- Joins the fine wires of a small transformer to a circuit board, and helps to hold the transformer there.
- The transformer's plastic rail is moulded round one end of it. The rail spans 3.2 to 6.65 mm above the board; where the pin enters, it may be only 2.8 mm wide between two wire slots.
- Up to two wire ends, at most 0.28 mm thick, are wrapped and soldered on the bare length between rail and board. Each wrap takes 1.2 mm of height.
- The board is 2 mm thick, with a plated hole of 1.0 mm. The pin is soldered in it and must show behind.
- Current peaks at 1.33 A.
- It must not pull out of the rail when the wires are wrapped, or when soldering softens the plastic.
- 140,000 a year.

A straight, smooth pin would be held in the rail by friction alone, and could slip once soldering heat softens the plastic. So I give it a small head, which the rail encloses.

- **Head:** 1.2 mm across and 0.5 high. In a land 2.8 mm wide it leaves 0.8 mm of plastic on each side.
- **Shank:** 0.8 mm round, with 0.1 mm of room all round for solder in the board's hole. At 1.33 A its 0.5 mm² carries 2.7 A/mm².
- **Length, 9 mm:** 2.3 in the rail, 3.2 bare and 3.5 from the board's face down. The bare part takes two wraps of 1.2 mm, and 1.5 mm stands out behind the board. Over the head, 1.15 mm of rail remains.

It is cut from brass wire and headed in one blow, which wastes almost nothing at 140,000 a year. Brass heads well cold, and a tin coat makes it take solder at both joints.

The part in OpenSCAD (millimetres):

```openscad
// Flyback pin. Its head anchors it in the rail.

$fn = 96;

LEAD_TAIL = 3.5;
FLYBACK_PIN = 0.8;
FLYBACK_PIN_LONG = 9;
FLYBACK_PIN_HEAD = [1.2, 0.5];  // diameter, height

module pin() {
    translate([0, 0, -LEAD_TAIL])
        cylinder(d = FLYBACK_PIN, h = FLYBACK_PIN_LONG);
    translate([0, 0, FLYBACK_PIN_LONG - LEAD_TAIL - FLYBACK_PIN_HEAD[1]])
        cylinder(d = FLYBACK_PIN_HEAD[0], h = FLYBACK_PIN_HEAD[1]);
}

union() pin();
```
